Background: this plate closes the tail of a pallet wrapping robot's chassis, and is where the user plugs in the mains lead. Datum: centre plane (y, right positive) and floor (z), in mm.

Requirements:
- Fit between two side members with inner faces at y ±275, under a deck whose underside is at z 247.
- Let two fork tubes, 127 × 50.8, through at y ±150, z 66; each lifts with up to 0.4 kN here.
- Carry two rubber buffers with M6 studs at y ±258, z 79, on which the bumper's rods land.
- Take a fused C14 mains inlet at y 170, z 190: body 27.1 × 31.6, M3 screws 20 to either side.
- Take the M12 ferrule of a brake-release knob at y 240, z 190.
- Stay 25 clear of the floor.
- 600 a year, indoors.

The plate ties the side members together and otherwise holds small things, so 4.76 mm S235 is enough. Its M3 holes have nine turns of thread, and the M6 holes for the buffers nearly five. That saves loose nuts on the inlet and the buffers.

It is laser cut as a plain rectangle, 550 mm wide from z 30 to z 247, so that it drops between the members and under the deck for welding. The holes are tapped, and the plate is powder coated with the chassis.

The fork tubes pass through windows with 0.6 mm of play all round. The inlet's cut-out is 27.5 × 32 mm, 0.2 mm clear on each side, so the inlet's flange covers the edge. The knob's ferrule goes through a plain 12.5 mm hole.

CAD program (OpenSCAD, mm):

```openscad
// Rear plate, drawn flat as seen from behind: X is the brief's y, Y is its z, with the floor at 0, and the thickness runs aft along Z.

$fn = 96;
eps = 0.01;

T5 = 4.76;
T8 = 7.94;
SKIRT_Z = 30;
DECK_Z = 255;
MEMBER_Y = 275;  // inner face of the side members
POCKET_Y = 150;
POCKET_Z = 66;
POCKET = [127, 50.8];
POCKET_CORNER = 4;
POCKET_PLAY = 0.6;
// y, z on the rear plate
INLET_AT = [170, 190];
INLET_CUT = [27.5, 32];
INLET_SCREW = 20;
FREEWHEEL_AT = [240, 190];  // the knob that frees the motor's brake
ROD_Y = 258;
ROD_Z = 79;
SIDES = [-1, 1];

RODS_AT = [for (s = SIDES) [s * ROD_Y, ROD_Z]];

// Round holes, to subtract.
module holes(d, places) {
    for (p = places)
        translate([p.x, p.y, -eps])
            cylinder(d = d, h = T5 + 2 * eps);
}

// A rounded rectangular opening, centred on the origin.
module window(size, r) {
    translate([0, 0, -eps])
        linear_extrude(T5 + 2 * eps)
            offset(r = r)
                square([size.x - 2 * r, size.y - 2 * r], center = true);
}

// The fork tubes bear in these, behind the robot's centre of mass.
module pocket_windows() {
    for (s = SIDES)
        translate([s * POCKET_Y, POCKET_Z, 0])
            window([for (size = POCKET) size + 2 * POCKET_PLAY], POCKET_CORNER);
}

difference() {
    translate([-MEMBER_Y, SKIRT_Z, 0])
        cube([2 * MEMBER_Y, DECK_Z - T8 - SKIRT_Z, T5]);
    pocket_windows();
    holes(6, RODS_AT);
    holes(12.5, [FREEWHEEL_AT]);
    translate(INLET_AT) {
        window(INLET_CUT, 2);  // IEC 60320 C14 inlet with fuse drawer
        holes(3, [for (s = SIDES) [s * INLET_SCREW, 0]]);
    }
}
```
